We need an oil distribution block that feeds three hydraulic cylinders from one supply. Three supports a year, one block in each.

Lines: pressure at 160 bar, tank, and leak oil. Each cylinder takes 37.4 L/min and has three G1/2 hoses. One set leaves to the left, one to the right and one to the front. Supply and return come in at the front as G1, the leak line as G1/2, and a G1/4 pressure switch reads the pressure line. Two 0.35 L accumulators stand on the supply, and nothing may shut between them and the block.

Three M20 × 1.5 cartridge valves (safety, dump, hand drain) connect pressure at their nose to tank at their side. They stand up to 64 mm out of the block and must be reachable from above.

The block hangs on the front of a 150 mm post. Datum is the middle of that face at the base plate: M8 threads at x = ±35, 69.3 and 119.3 mm up. A plate overhead starts at 274 mm; over the middle 120 mm it is arched up to 285 mm.

Three lines to three sides suggest three straight galleries, one above the other, drilled from end to end. Their mouths are the left and right hose ports, so no gallery needs a plug. Cross ports from the front meet them.

With supply entering near one end, the pressure gallery carries at most two cylinders' flow, 75 L/min. At 19 mm diameter that is 4.4 m/s.

The block is 260 × 70 × 160 mm, milled from aluminium 6061-T6 and drilled from its faces. The tank gallery is uppermost, so a valve sunk from the top passes it first and reaches the pressure gallery with its nose drilling. The valves sit 11 mm off the gallery's centreline: their sides open into it without blocking it.

Four counterbored M8 holes run from front to back between the galleries and match the post's threads. The top is 177 mm above the base plate, which leaves 97 mm for the valves, and 108 mm under the arch. The dump valve stands there: with 64 mm out of the block and 40 mm in it, it needs 104 mm to come straight out.

The model, in build123d:

```python
"""Distribution block.

Origin: middle of its underside, 17.3 mm above the base plate and 35 mm in front of the post; y runs toward the post.
"""

import math
from typing import NamedTuple
from build123d import *

class Thread(NamedTuple):
    d: float
    pitch: float
    core: float


M3, M4, M5, M6 = Thread(3, 0.5, 2.5), Thread(4, 0.7, 3.3), Thread(5, 0.8, 4.2), Thread(6, 1, 5)
M8, M10, M12, M16 = Thread(8, 1.25, 6.8), Thread(10, 1.5, 8.5), Thread(12, 1.75, 10.2), Thread(16, 2, 14)
M16F = Thread(16, 1.5, 14.5)
M20F = Thread(20, 1.5, 18.5)
G18, G14 = Thread(9.73, 0.907, 8.8), Thread(13.16, 1.337, 11.8)  # ISO 228 pipe threads
G38, G12 = Thread(16.66, 1.337, 15), Thread(20.96, 1.814, 19)
G34, G1 = Thread(26.44, 1.814, 24.5), Thread(33.25, 2.309, 30.5)
CLEARANCE = {M3: 3.4, M4: 4.5, M5: 5.5, M6: 6.6, M8: 9, M10: 11, M12: 13, M16: 17.5}
PORT_DEPTH = {G18: 8, G14: 12, G38: 12, G12: 14, G34: 16, G1: 18, M16F: 12, M20F: 14}
COUNTERBORE = {M8: (15, 9), M10: (18, 10.5), M12: (20, 13)}
DRILL_POINT, POINTED_DRILLS = 140, 25  # wider drills are flat-bottomed
LEAD_IN = 0.8
PORT_CONE = (3.4, 15)
DOWN = (0, 0, -1)
PLUS_Y = (0, 1, 0)
STANDING = (Align.CENTER, Align.CENTER, Align.MIN)


class Holes(NamedTuple):
    """Like holes that enter at spots and run along way."""
    kind: str
    spots: list
    way: tuple
    d: float
    depth: float
    thread: Thread = None
    thread_depth: float = 0
    slope: float = 0


def drilled(spots, way, d, depth):
    return Holes("drilled", spots, way, d, depth)


def tapped(spots, way, thread, thread_depth, depth=None):
    return Holes("tapped", spots, way, thread.core, depth or math.ceil(thread_depth + 3 * thread.pitch), thread, thread_depth)


def recessed(spots, way, d, depth):
    """Flat-bottomed."""
    return Holes("recessed", spots, way, d, depth)


def reamed(spots, way, d, depth):
    """H7, with a lead-in, ending in the drill's point."""
    return Holes("reamed", spots, way, d, depth)


def coned(spots, way, d, depth, slope):
    """Narrows to d."""
    return Holes("coned", spots, way, d, depth, slope=slope)


def port(spots, way, thread, depth=None):
    """For the stud of a hydraulic fitting."""
    return tapped(spots, way, thread, PORT_DEPTH[thread] + math.ceil(1.5 * thread.pitch), depth)


def counterbored(spots, way, thread, depth):
    return [recessed(spots, way, *COUNTERBORE[thread]), drilled(spots, way, CLEARANCE[thread], depth)]


def point_length(d):
    return d / 2 / math.tan(math.radians(DRILL_POINT / 2)) if d <= POINTED_DRILLS else 0


def flare(length, slope):
    """What a cone gains in radius."""
    return length * math.tan(math.radians(slope))


def cut_holes(table):
    for holes in table:
        r, depth = holes.d / 2, holes.depth
        wall = [(r, 0), (r, depth), (0, depth + (0 if holes.kind in ("recessed", "fitted", "coned") else point_length(holes.d)))]
        if holes.kind == "tapped":
            full = holes.thread_depth
            wall[:2] = [(holes.thread.d / 2, 0), (holes.thread.d / 2, full), (r, full)] + [(r, depth)] * (depth > full)
        if holes.kind in ("fitted", "reamed"):
            wall[:1] = [(r + LEAD_IN, 0), (r, LEAD_IN)]
        if holes.kind == "coned":
            wall[0] = (r + flare(depth, holes.slope), 0)
        cutter = Solid.revolve(Face(Wire.make_polygon([(0, 0, 0), *((x, 0, z) for x, z in wall)])), 360, Axis.Z)
        with Locations(*(Plane(spot, z_dir=holes.way) for spot in holes.spots)):
            add(cutter, mode=Mode.SUBTRACT)


def both_x(*points):
    return [(s * p[0], *p[1:]) for p in points for s in (-1, 1)]


CAVITY_ROOM, CAVITY_NOSE_D, CAVITY_DEPTH, CAVITY_LEAD_IN = 30, 14, 42, (3.5, 20)  # M20 x 1.5 cartridge cavity
DISTRIBUTION = (260, 70, 160)
GALLERIES, REAR_PORT_X, SUPPLY_PORT_X, DUMP_VALVE_Y = {"L": 26, "P": 76, "T": 138}, -70, {"L": 40, "P": 85, "T": 40}, -11
SAFETY_VALVE_X, SAFETY_VALVE_Y = -100, 11
DISTRIBUTION_SCREWS = both_x((35, 52), (35, 102))


def cavity(spots, way):
    """With a seat for the O-ring at its mouth, and a lead-in for the seal on the cartridge's nose."""
    floors = [tuple(Vector(spot) + Vector(way) * CAVITY_ROOM) for spot in spots]
    return [port(spots, way, M20F, CAVITY_ROOM), coned(spots, way, M20F.d, *PORT_CONE), reamed(spots, way, CAVITY_NOSE_D, CAVITY_DEPTH), coned(floors, way, CAVITY_NOSE_D, *CAVITY_LEAD_IN)]


DIS_X, DIS_Y, DIS_Z = DISTRIBUTION
END_PORTS = {side: [(side * DIS_X / 2, 0, GALLERIES[line]) for line in "PTL"] for side in (-1, 1)}  # to the left and right cylinders
REAR_PORTS = [(REAR_PORT_X, -DIS_Y / 2, GALLERIES[line]) for line in "PTL"]  # to the third cylinder, out of the front
SUPPLY_PORTS = {line: (x, -DIS_Y / 2, GALLERIES[line]) for line, x in SUPPLY_PORT_X.items()}
SWITCH_PORT = (0, -DIS_Y / 2, GALLERIES["P"])
DUMP_VALVE = (0, DUMP_VALVE_Y, DIS_Z)  # its stem stands beside the tank gallery
SAFETY_VALVE, DRAIN_VALVE = ((x, SAFETY_VALVE_Y, DIS_Z) for x in (SAFETY_VALVE_X, SUPPLY_PORT_X["P"]))
VENTING_VALVES = [SAFETY_VALVE, DUMP_VALVE, DRAIN_VALVE]  # each from the pressure gallery to the tank's; nothing shuts between them and the accumulators
DISTRIBUTION_HOLES = [
    *(port(END_PORTS[side], (-side, 0, 0), G12, DIS_X / 2 + 1) for side in (-1, 1)),
    port([*REAR_PORTS, SUPPLY_PORTS["L"]], PLUS_Y, G12, DIS_Y / 2),
    port([SUPPLY_PORTS["P"], SUPPLY_PORTS["T"]], PLUS_Y, G1, DIS_Y / 2 + 3),
    port([SWITCH_PORT], PLUS_Y, G14, DIS_Y / 2),
    *cavity(VENTING_VALVES, DOWN), drilled(VENTING_VALVES, DOWN, 10, DIS_Z - GALLERIES["P"]),
    *counterbored([(x, -DIS_Y / 2, z) for x, z in DISTRIBUTION_SCREWS], PLUS_Y, M8, DIS_Y),
]

with BuildPart() as part:
    Box(*DISTRIBUTION, align=STANDING)
    cut_holes(DISTRIBUTION_HOLES)

result = part.part
```
